Each rear wheel of a walk-behind glazing robot runs on a fixed axle stub. The wheels steer, often on the spot, so their tyres scrub sideways. This part carries the wheel on its bearings.

- Bearings: two 6208 (40 × 80 × 18), with the outer faces of the pair 78 mm apart. A 42 mm spacer lies between the inner rings. The outer rings are 70 mm across inside, and their seals must not be touched.
- A 12 mm flange plate for the wheel bolts is welded round the part, from 44 to 56 mm off the inner end.
- The bought rim beyond it has a 100.6 mm centre hole.
- The tyre has a radius of 203 mm and its middle is 38 mm from the inner end. It carries 4.6 kN upright and up to 3 kN sideways at the ground.
- 240 a year, outdoors.

Sideways scrub sets the load, not weight. The 3 kN at the tyre's edge tips the hub over bearings whose middles are 60 mm apart: 3 × 203 / 60 = 10 kN. Half the wheel load brings that to about 12.5 kN on one bearing, which bears 19.

The hub is turned from thick-walled S355 tube, 100 mm outside so that it centres the rim, and 78 mm long. Each end has a seat 18 mm deep, bored 0.015 mm under the bearing for a light press fit. Between the seats the bore drops to 74 mm. That leaves a 3 mm shoulder which meets the outer ring but stays clear of the seal.

The shoulders are 42 mm apart, the same as the spacer. The seats are bored after the flange is welded on, because the weld would pull them out of round.

The model, in FreeCAD:

```python
"""Wheel hub."""

import FreeCAD as App
import Part
from FreeCAD import Vector

BEARING_FIT = 0.015
REAR_HUB = (100, 78)
WHEEL_BEARING = (40, 80, 18)

(d, long), seat, wide = REAR_HUB, (WHEEL_BEARING[1] - BEARING_FIT) / 2, WHEEL_BEARING[2]

# Half section in the XZ plane, chamfers included
section = [
    (seat, 1), (seat + 1, 0),
    (d / 2 - 1, 0), (d / 2, 1),
    (d / 2, long - 2), (d / 2 - 2, long),
    (seat + 1, long), (seat, long - 1),
    (seat, long - wide), (seat - 3, long - wide),
    (seat - 3, wide), (seat, wide),
]
points = [Vector(x, 0, z) for x, z in section]
profile = Part.Face(Part.makePolygon(points + points[:1]))
hub = profile.revolve(Vector(0, 0, 0), Vector(0, 0, 1), 360)

result = hub
Part.show(result)
```
